Six arc magnets, 25 mm long and with an inner radius of 14.05 mm, need a carrier that closes their magnetic circuit and passes up to 2.5 N m to a motor shaft at 5,000 rpm. On the shaft's axis, the carrier's seat is 17.035 mm in diameter and holds a parallel key 5 mm wide whose top lies 10.5 mm from the axis; the key sets the magnets' angle for commutation. The magnets are bonded with a 0.05 mm film, and an aluminium ring presses against each end of the carrier and keeps the magnets in place lengthwise, with 0.05 mm of adhesive at each of their ends. The key runs on into both rings, and their teeth, which stand between the magnets, pass its angle on to them. The motor is built 1,500 times a year.

The carrier has to conduct flux, so it is C45 steel. It is a plain ring turned from bar, with the bore reamed and the outside turned in one chucking, so that the magnets run true to the shaft.

The outside is 28 mm, which leaves the 0.05 mm for adhesive, and the wall is 5.5 mm. The length of 25.1 mm is the magnets' 25 mm plus adhesive at both ends.

The 17 mm bore grips the shaft by 0.035 mm. At a cautious 100 MPa and 0.1 friction that fit alone carries 0.1 x 100 x π x 17² x 25 / 2 = 113 N m, so the key only sets the angle, and does so through the rings, since the sleeve is round outside. The broached keyway lets the key through to them: it is 5.02 mm wide for a 5 mm key, and has 0.3 mm of room above it so that the key can't push the sleeve off centre. Above the keyway 3.2 mm of steel remains. Chamfers of 0.5 mm lead it onto the shaft.

The part in CadQuery (millimetres):

```python
"""Rotor sleeve."""

import cadquery as cq

LEAD = 0.5  # lead-in chamfer
STACK_FROM, SHEETS, SHEET_T = 34, 50, 0.5
STACK = SHEETS * SHEET_T
STACK_END = STACK_FROM + STACK
KEY_W = 5
SLEEVE_BORE = 17
SLEEVE_D = 28
GLUE = 0.05
SLEEVE_FROM, SLEEVE_END = STACK_FROM - GLUE, STACK_END + GLUE
ROTOR_KEY_ROOM = 2.3
ROTOR_KEY_PLAY = 0.02


def half_section(points):
    """A sketch of (radius, z) points, to revolve about z."""
    return cq.Workplane("XZ").polyline(points).close()


ROTOR_KEY_TOP = SLEEVE_BORE / 2 + ROTOR_KEY_ROOM
SLEEVE_L = SLEEVE_END - SLEEVE_FROM
SLEEVE_OUTSIDE = [(SLEEVE_D / 2 - LEAD, SLEEVE_L), (SLEEVE_D / 2, SLEEVE_L - LEAD), (SLEEVE_D / 2, LEAD), (SLEEVE_D / 2 - LEAD, 0)]
SLEEVE_INSIDE = [(SLEEVE_BORE / 2 + LEAD, SLEEVE_L), (SLEEVE_BORE / 2, SLEEVE_L - LEAD), (SLEEVE_BORE / 2, LEAD), (SLEEVE_BORE / 2 + LEAD, 0)]


def rotor_keyway():
    return cq.Workplane("XY").box(ROTOR_KEY_TOP, KEY_W + ROTOR_KEY_PLAY, SLEEVE_L, centered=(False, True, False))


sleeve = (
    half_section(SLEEVE_OUTSIDE + SLEEVE_INSIDE[::-1])
    .revolve(360, (0, 0, 0), (0, 1, 0))
    .cut(rotor_keyway())
)

result = sleeve
```
